Each of the drone's four lift motors stands at the end of a carbon tube, 30 outside and 27 inside. Design the piece between them: 480 a year.

Datum: x along the tube, outward; z up; x = 0 is the motor's axis and z = 0 the tube's. The tube ends at x = -45. It has 3.1 holes at x = -52 on both sides and at x = -68 above and below; the latter also hold the motor's fairing.

The motor's base sits at z = -7, with four M4 threads on a 30 circle at 45° to x, screwed from below. Its turning bell is 68 across, from z = 0 up. The motor's cable ends in a 13 mm plug that must pass into the tube.

Peak thrust is 75 N upward and torque 2.2 N m, at up to 5,300 rpm (88 Hz). The propeller has two blades, so it also shakes the motor twice a turn, at up to 177 Hz. The motor must not nod in step with either. It works outdoors. The tube is lined with glass and painted, which keeps its carbon off metal.

The thrust acts 39 mm out from where the motor's plate can begin, so this is a short bracket that has to be stiff. I mill it in one piece from 6061 bar and leave it bare, since the tube's glass lining and paint keep the carbon off it.

A spigot of 26.9 mm enters the tube by 30 mm. Its bore is 17 mm, so the wall of about 5 mm holds M3 threads for all four screws. Through the flange the bore narrows to 13.5, just enough for the plug.

The flange is 6 mm thick and ends 5 mm short of the bell. From its foot a plate 30 mm wide and 8 mm thick runs out under the motor. The stress is only 75 × 39 / 320 = 9 MPa; stiffness sets the thickness. On a plate of 7 mm I estimate that the motor nods from 170 Hz up, which clears the 88 Hz of the turning, but not the 177 Hz of the two blades. At 8 mm the estimate is 170 × (8/7)^1.5 = 208 Hz, 31 Hz clear of the blades, still to be measured. A 3 mm fillet eases the root, and there is a 14 mm hole under the motor's centre.

CAD program (CadQuery, mm):

```python
"""Motor mount."""

import cadquery as cq

CLEAR = {2: 2.4, 2.2: 2.7, 2.5: 2.7, 2.9: 3.4, 3: 3.4, 4: 4.5, 5: 5.5}  # clearance hole of each screw
ARM_TUBE = (30, 27)
MOUNT_X, MOUNT_W, MOUNT_H, MOUNT_T, MOUNT_FILLET, MOUNT_BORES = (-75, -45, -39, 16), 30, 30, 8, 3, (17, 13.5)  # spigot, flange and plate, on which the motor should nod at about 208 Hz (estimated), above the blades' 177
MOUNT_SCREW_X = -52
POD_SCREW_X = -68
MOTOR_PCD, MOTOR_Z = 30, MOUNT_T - MOUNT_H / 2  # 4 x M4, the usual base of 62 mm and 41 mm outrunners


def rod(d, x):
    """A round bar along x, between two limits."""
    return cq.Workplane("YZ", origin=(x[0], 0, 0)).circle(d / 2).extrude(x[1] - x[0])


MOUNT_SPIGOT, MOUNT_CORNER = ARM_TUBE[1] - 0.1, 11

flange = (
    cq.Workplane("YZ", origin=(MOUNT_X[1], 0, 0))
    .rect(MOUNT_W, MOUNT_H)
    .extrude(MOUNT_X[2] - MOUNT_X[1])
    .edges("|X and >Z")
    .fillet(MOUNT_CORNER)
)
spigot = rod(MOUNT_SPIGOT, MOUNT_X[:2]).faces("<X").edges().chamfer(0.5)
plate = (
    cq.Workplane("XY")
    .box(MOUNT_X[3] - MOUNT_X[2], MOUNT_W, MOUNT_T, centered=(False, True, False))
    .translate((MOUNT_X[2], 0, -MOUNT_H / 2))
)

mount = (
    flange.union(spigot)
    .union(plate)
    .edges(cq.selectors.NearestToPointSelector((MOUNT_X[2], 0, MOTOR_Z)))
    .fillet(MOUNT_FILLET)
    .cut(rod(MOUNT_BORES[0], MOUNT_X[:2]))
    .cut(rod(MOUNT_BORES[1], (MOUNT_X[1], MOUNT_X[2] + MOUNT_FILLET)))
)

for plane, x in (("XZ", MOUNT_SCREW_X), ("XY", POD_SCREW_X)):
    mount = mount.cut(cq.Workplane(plane, origin=(x, 0, 0)).circle(3 / 2).extrude(ARM_TUBE[0] / 2, both=True))

motor_holes = (
    cq.Workplane("XY", origin=(0, 0, -MOUNT_H / 2))
    .polarArray(MOTOR_PCD / 2, 45, 360, 4)
    .circle(CLEAR[4] / 2)
    .extrude(MOUNT_T)
)
shaft_hole = cq.Workplane("XY", origin=(0, 0, -MOUNT_H / 2)).circle(14 / 2).extrude(MOUNT_T)

result = mount.cut(motor_holes).cut(shaft_hole)
```
